- A toy throws soft foam discs by squeezing them between a driven roller and this free-running counterpart.
- The driven roller is 18.3 mm across and its rim runs at about 9.6 m/s when shooting. Its axis is 42.5 mm from the axis of this part.
- Discs are 32 mm across and 3.5 mm thick. They should be squeezed by 1.5 to 2 mm.
- It turns on a fixed steel pin of 2 mm.
- Floor and roof of the channel are 4.3 mm apart. Round the pin each has a raised land, 3.6 mm across and 0.55 mm high.
- The pocket round the pin is 7.6 mm across.
- Side push from a disc: about 1 N, for a fraction of a second.
- Dry indoor use, no upkeep. 120,000 a year, put in by hand.

The squeeze sets the diameter. With the axes 42.5 mm apart and 9.15 mm taken by the roller, a radius of 3 mm leaves 30.3 mm for a 32 mm disc, so the foam gives by 1.7 mm.

At a rim speed of 9.6 m/s such a small wheel would spin at some 30,000 rpm for a moment. It must be light and slide well on steel, so it is moulded in acetal, with a plain 2.16 mm bore on the 2 mm pin. A ball bearing would add cost and weight for a load of 1 N.

It is 2.9 mm high, which leaves 0.3 mm of play between the lands. They touch it only close to the pin, where friction has a short lever. The mould's gate is on an end face, outside the lands, so its mark never rubs. Both ends fit, so the assembler can't put it in wrongly.

CAD program (FreeCAD, mm):

```python
"""Idler. It goes in either way up, and runs between two lands that keep its gate's vestige off deck and roof."""

import math
import FreeCAD as App
import Part
from FreeCAD import Vector

DRAFT = 0.7  # degrees
PIN_D = 2
DECK_Z = 190.3
ROOF_Z = 194.6
IDLER_D = 6
IDLER_LAND_H = 0.55
END_PLAY = 0.15


def taper(length, draft=DRAFT):
    return abs(length) * math.tan(math.radians(draft))


def pin(at, d, a, b):
    """A round of diameter d at a, drawn to b and narrowing by the draft."""
    return Part.makeCone(d / 2, d / 2 - taper(b - a), abs(b - a), Vector(*at, a), Vector(0, 0, b - a))


idler = pin((0, 0), IDLER_D, 0, ROOF_Z - DECK_Z - 2 * (IDLER_LAND_H + END_PLAY))
idler = idler.cut(Part.makeCylinder(PIN_D / 2 + 0.08, 10, Vector(0, 0, -5)))

result = idler
Part.show(result)
```
